This frame closes the rear of a drone's pod and carries its engine; 40 are needed a year. Distances are from the middle plane and heights from the ground line. Four M10 engine bolts pass at ±115, heights 517 and 707; four M10 bolts pull the pod's longerons on at ±165, heights 343 and 658. A 6 mm thrust plate enters with a 70 mm wide tenon centred at 327. Grommets for 24 mm holes sit at −190 and +190, height 560, and at +193, height 632; a throttle bracket takes two M5 at +8, heights 715 and 741. The shell round it is 500 wide and 516 high inside, and a steel fire sheet covers its aft face. In a hard landing the engine pulls down with 3.5 kN, 325 mm behind that face.

The landing moment is 3.5 kN × 325 mm = 1.14 kN m, which puts 3.0 kN on each engine bolt. The mounts don't line up with the longerons, so the plate has to bend. At the lower mounts each side strip carries 1.81 kN × 174 mm = 0.31 kN m. With about 170 mm of net width and 6 mm of thickness that is about 305 MPa. 6061-T6 would yield at 276, so I use 7075-T6.

A flat plate with this many holes is a laser job, and one cut places every bolt relative to the others. The outline follows the shell with a 0.15 mm glue gap. Two windows take out weight in the middle, 150 × 190 and 260 × 110, and leave broad strips at the sides. The thrust plate's slot has round reliefs at its ends, so the tenon's square corners seat.

CAD program (FreeCAD, mm):

```python
"""Engine frame, lying flat: x runs to the drone's right from the middle plane, y up from the ground line, z aft from the frame's front face."""

import math

import FreeCAD as App
import Part
from FreeCAD import Vector

BOND = 0.15
SIDES = (-1, 1)  # left, right
CLEAR = {3: 3.4, 4: 4.5, 5: 5.5, 6: 6.6, 8: 9, 10: 11, 12: 13}
SHELL = 3
PARTING, SHELL_DRAFT = 435, 0.045
POD_ROWS = [  # x, half width, bottom, top, widest line, fullness above and below it
    (0, 0, PARTING, PARTING, PARTING, 2, 2), (50, 104, 348, 560, PARTING, 2.1, 2.2), (120, 154, 308, 620, PARTING, 2.2, 2.3),
    (250, 203, 277, 682, PARTING, 2.3, 2.7), (400, 232, 264, 721, PARTING, 2.5, 3), (600, 250, 259, 749, PARTING, 2.6, 3.2),
    (900, 255, 259, 762, PARTING, 2.6, 3.3), (1500, 255, 263, 764, PARTING, 2.6, 3.3), (1900, 255, 264, 778, PARTING, 2.6, 3.3),
    (2260, 255, 270, 802, PARTING, 2.6, 3.2), (2560, 253, 286, 808, PARTING, 2.6, 3.1), (2750, 246, 318, 806, 470, 2.5, 2.8),
    (2950, 217, 375, 784, 535, 2.3, 2.4), (3110, 163, 442, 748, 585, 2.1, 2.1), (3180, 134, 470, 730, 598, 2, 2)]
COWL_X = 2560
PLY_T = 12
ENGINE_FRAME_T = 6
LONGERON, LONGERON_WALL, LONGERON_Y = 25, 2, 165
UPPER_Z = 657.5
LOWER_Z = 342.5
NUT_BAR = 20
BUSHING_D = 24
FIREWALL_HOLES = [(-190, 560), (190, 560), (193, 632)]
THRUST_PLATE_T, THRUST_TENON = 6, 70
THRUST_Z, MOUNT_Y, MOUNT_Z = 612, 115, 95
THROTTLE_AT = (2850, 728)
THROTTLE_FACE = -20


def polar(radius, degrees):
    return radius * math.cos(math.radians(degrees)), radius * math.sin(math.radians(degrees))


def flowing(rows, x):
    """The row at x, on curves through the given rows that never overshoot."""
    rates = [[(v - u) / (b[0] - a[0]) for u, v in zip(a[1:], b[1:])] for a, b in zip(rows, rows[1:])]
    slopes = [rates[0], *([2 * p * q / (p + q) if p * q > 0 else 0 for p, q in zip(a, b)] for a, b in zip(rates, rates[1:])), rates[-1]]
    k = min(max(sum(r[0] <= x for r in rows) - 1, 0), len(rows) - 2)
    h = rows[k + 1][0] - rows[k][0]
    t = (x - rows[k][0]) / h
    return [(1 + 2 * t) * (1 - t) ** 2 * a + t * (1 - t) ** 2 * h * p + t * t * (3 - 2 * t) * b + t * t * (t - 1) * h * q
            for a, b, p, q in zip(rows[k][1:], rows[k + 1][1:], slopes[k], slopes[k + 1])]


def oval(degrees, fullness):
    c, s = polar(1, degrees)
    reach = (abs(c) ** fullness + abs(s) ** fullness) ** (-1 / fullness)
    return c * reach, s * reach


def curve(points):
    spline = Part.BSplineCurve()
    spline.interpolate(Points=points, Parameters=[float(k) for k in range(len(points))])
    return spline.toShape()


NOSE_ROWS = [(math.sqrt(r[0]), *r[1:]) for r in POD_ROWS]  # over the root of x, which rounds the nose


def pod_row(x):
    return flowing(NOSE_ROWS, math.sqrt(x))


def pod_surface(x, angle):
    half, bottom, top, mid, above, below = pod_row(x)
    upper = math.sin(math.radians(angle)) > 0
    c, s = oval(angle, above if upper else below)
    z = mid + s * (top - mid if upper else mid - bottom)
    draft = SHELL_DRAFT * abs(z - mid) * math.exp(-abs(z - mid) / 100) * min(max((COWL_X - x) / 80, 0), 1) ** 2  # beside the parting line
    return Vector(x, c * (half - draft * half / POD_ROWS[6][1]), z)


def pod_normal(x, angle):
    along = pod_surface(x + 0.2, angle) - pod_surface(x - 0.2, angle)
    return (pod_surface(x, angle + 0.01) - pod_surface(x, angle - 0.01)).cross(along).normalize()


def pod_point(x, angle, off=0.0):
    """The point of the section at x on the surface that lies off outside the pod's; angle 0 is the right side, 90 the top."""
    n = pod_normal(x, angle)
    return pod_surface(x, angle) + Vector(0, n.y, n.z) * (off / (1 - n.x ** 2))


def pod_arc(x, start, off):
    points = [pod_point(x, start + k * 7.5, off) for k in range(25)]
    for k in (0, -1):
        points[k] = Vector(x, points[k].y, pod_row(x)[3])
    return points


THRUST_PLATE_Z = LOWER_Z - LONGERON / 2 - THRUST_PLATE_T
ENGINE_FRAME_X = COWL_X - ENGINE_FRAME_T
MOUNTS = [(s * MOUNT_Y, THRUST_Z + k * MOUNT_Z) for s in SIDES for k in SIDES]
BRACKET_BOLTS = [(THROTTLE_FACE + 28, THROTTLE_AT[1] + k * 13) for k in SIDES]
LONGERONS = [(s * LONGERON_Y, z) for s in SIDES for z in (LOWER_Z, UPPER_Z)]
BAR_LIFT = (LONGERON - NUT_BAR) / 2 - LONGERON_WALL  # a bar inside a longeron lies against its upper wall


def frame_outline(x, thickness, off=-SHELL - BOND):
    mid = pod_row(x)[3]
    arcs = [[min(pair, key=lambda p: math.hypot(p.y, p.z - mid)) for pair in zip(pod_arc(x, start, off), pod_arc(x + thickness, start, off))] for start in (0, 180)]
    arcs[1][0], arcs[1][-1] = arcs[0][-1], arcs[0][0]
    return Part.Face(Part.Wire([curve([Vector(p.y, p.z, 0) for p in arc]) for arc in arcs]))


def firewall_holes():
    return [*((y, z, CLEAR[10]) for y, z in MOUNTS), *((y, z + BAR_LIFT, CLEAR[10]) for y, z in LONGERONS), *((y, z, BUSHING_D) for y, z in FIREWALL_HOLES), *((y, z, CLEAR[5]) for y, z in BRACKET_BOLTS)]


def window(y, z, w, h, r, thickness):
    box = Part.makeBox(w, h, thickness, Vector(y - w / 2, z - h / 2, 0))
    return box.makeFillet(r, [e for e in box.Edges if e.BoundBox.ZLength > thickness / 2])


def thrust_mortise(thickness):
    z = THRUST_PLATE_Z + THRUST_PLATE_T / 2
    h = THRUST_PLATE_T / 2 + BOND
    r = PLY_T / 2  # its corners are relieved
    centre = (THRUST_TENON - 6) / 2
    inner = centre - math.sqrt(r ** 2 - h ** 2)  # where the reliefs meet the long sides
    a, b = Vector(inner, z - h, 0), Vector(inner, z + h, 0)
    c, d = Vector(-inner, z + h, 0), Vector(-inner, z - h, 0)
    edges = [
        Part.Arc(a, Vector(centre + r, z, 0), b).toShape(),
        Part.LineSegment(b, c).toShape(),
        Part.Arc(c, Vector(-centre - r, z, 0), d).toShape(),
        Part.LineSegment(d, a).toShape(),
    ]
    return Part.Face(Part.Wire(edges)).extrude(Vector(0, 0, thickness))


x = ENGINE_FRAME_X
thickness = ENGINE_FRAME_T
windows = [(0, 590, 150, 190, 50), (0, 420, 260, 110, 50)]
holes = firewall_holes()

frame = frame_outline(x, thickness).extrude(Vector(0, 0, thickness))
cutters = [window(y, z, w, h, r, thickness) for y, z, w, h, r in windows]
cutters.append(thrust_mortise(thickness))
cutters += [Part.makeCylinder(d / 2, thickness, Vector(y, z, 0)) for y, z, d in holes]

result = frame.cut(cutters)
Part.show(result)
```
